- Job: closed end of an air cylinder that also carries the rubber stop for the returning piston.
- All depths run inwards from the face that a 52 x 2 circlip bears on.
- Barrel seat 52 mm, shoulder at 4.2, then a 50 mm bore. A 3 mm air hole enters through the wall at 7 and must reach the piston.
- O-ring 49.5 x 1.5 seals against the seat.
- Stop ring 42 x 26 x 2, bonded, free face at 8.5.
- The piston has a 22 mm hub that comes to 4.5, and to 3.5 if the rubber is pressed in by 1 mm.
- Pressure 10 bar, 2.1 kN outwards; repeated piston impacts of about 5.8 kN.
- 3,000 a year.

The hub decides the shape. It can come to 3.5 mm from the outer face, so a 24 mm well goes down to 3.2 mm, which leaves 0.3 mm clear at the worst and a 3.2 mm floor. Even if the whole cover were a plain plate that thin, resting on its edge, 10 bar would stress it to 1.24 x 1.0 x 26² / 3.2² = 82 MPa, well within 6061-T6. The impacts land outside the well, where the cover is 6.5 mm thick.

It is turned from bar. The rim is 51.9 mm across and 4 mm thick, with a 49.6 mm groove that squeezes the O-ring by 20%. The spigot is 46 mm, so air from the side hole has a 2 mm ring to run in. Its end stands at 7.5 mm, with a recess 42.1 mm wide and 1 mm deep that locates the stop ring and leaves half its thickness proud.

The model, in build123d:

```python
"""Rear cover. Closed cover with a well for the piston's hub"""

from build123d import *

EDGE = 0.3  # broken edges of the turned pieces
SEAT_DEPTH = 8.2  # barrel's end face to the shoulder, where the cover's rim stops while its circlip is fitted
CLIP_GROOVE_WIDTH = 2.2
LIP = 2  # body face to circlip groove
COVER_D = 51.9  # 0.1 play in the seat
SPIGOT_D = 46  # air passes round it to the piston
REAR_SPIGOT = 3.5
ORING_CORD = 1.5
ORING_GROOVE_D = 49.6  # 20% squeeze
ORING_GROOVE_WIDTH = 2
RECESS_D = 42.1  # seat of the bumper
RECESS_DEPTH = 1
WELL_D = 24  # room for the piston's hub
WELL_DEPTH = 4.3  # the hub stays clear with the bumper pressed flush
CLIP_GROOVE_END = LIP + CLIP_GROOVE_WIDTH
RIM = SEAT_DEPTH - CLIP_GROOVE_END
FROM_BASE = (Align.CENTER, Align.CENTER, Align.MIN)


def rim(part, diameter, z):
    """The circular edges of that diameter at that height."""
    circles = part.edges().filter_by(GeomType.CIRCLE)
    return [e for e in circles if abs(2 * e.radius - diameter) < 1e-3 and abs(e.arc_center.Z - z) < 1e-3]


def cover_disc(spigot):
    """The cover before its well is cut: rim, O-ring groove, spigot and bumper recess; the outer face is at z = 0."""
    height = RIM + spigot
    with BuildPart() as disc:
        Cylinder(COVER_D / 2, RIM, align=FROM_BASE)
        Cylinder(SPIGOT_D / 2, height, align=FROM_BASE)
        with BuildSketch(Plane.XZ), Locations((ORING_GROOVE_D / 2, RIM / 2)):
            Rectangle(ORING_CORD, ORING_GROOVE_WIDTH, align=(Align.MIN, Align.CENTER))
        revolve(axis=Axis.Z, mode=Mode.SUBTRACT)
        with Locations((0, 0, height)):
            Hole(RECESS_D / 2, RECESS_DEPTH)
        chamfer(rim(disc, COVER_D, 0) + rim(disc, COVER_D, RIM) + rim(disc, SPIGOT_D, height) + rim(disc, RECESS_D, height), EDGE)
    return disc.part


disc = cover_disc(REAR_SPIGOT)
with BuildPart() as cover:
    add(disc)
    with Locations((0, 0, RIM + REAR_SPIGOT)):
        Hole(WELL_D / 2, WELL_DEPTH)

result = cover.part
```
